When the bed stands its patient up, he stands on four aluminium tubes, 30 mm outside and 25 mm inside, that span the footboard. Each tube's end lies flat against a 5 mm steel bracket, which has an 8.5 mm hole on the tube's axis. This part makes the open tube end into something the bracket can be bolted to, and must not stand out beyond the end face. If 135 kg rests on only two of the tubes, each end carries 331 N across its axis. The bracket comes off for service. Annual need: 2,400.

A threaded slug in the tube's end keeps the bracket removable and needs no room outside. I turn it from 25 mm 6061 bar, so it can be welded to the aluminium tube. At the bore's full 25 mm it would have no play for the scatter of bar and tube, and many plugs would not go in. So its outside is turned to 24.8 mm, or to 0.2 mm under the tubes' smallest bore where that measures less than 25 mm.

It is 20 mm long and tapped M8 right through, which spares a blind hole. An M8 x 20 screw loses 5 mm in the bracket and has 15 mm of thread in the plug, nearly twice its diameter, as soft aluminium wants.

The plug's outer end lies flush with the tube. A 1 mm chamfer round it leaves a groove for the weld, so the bead can be dressed flat and the bracket seats on the whole end. The screw then holds the 331 N by friction: a modest 8 kN of tension at a coefficient of 0.15 gives 1.2 kN.

The model, in build123d:

```python
"""Tread plug."""

from build123d import *

DOWN = (Align.CENTER, Align.CENTER, Align.MAX)
LEAD_IN = 0.5
BOSS_CHAMFER = 1
TREAD_BAR_D = 30
TREAD_BAR_WALL = 2.5
TREAD_PLUG_L = 20
TREAD_PLUG_PLAY = 0.2  # under the tubes' smallest bore, here 25
diameter = TREAD_BAR_D - 2 * TREAD_BAR_WALL - TREAD_PLUG_PLAY
length = TREAD_PLUG_L
thread = 8
tap_depth = TREAD_PLUG_L
core = 6.8
drill_depth = TREAD_PLUG_L

with BuildPart() as piece:
    Cylinder(diameter / 2, length, align=DOWN)
    chamfer(piece.edges().group_by(Axis.Z)[-1], BOSS_CHAMFER)
    Cylinder(thread / 2, tap_depth, align=DOWN, mode=Mode.SUBTRACT)
    chamfer(piece.edges(Select.LAST).group_by(Axis.Z)[-1], LEAD_IN)
    Cylinder(core / 2, drill_depth, align=DOWN, mode=Mode.SUBTRACT)

result = piece.part
```
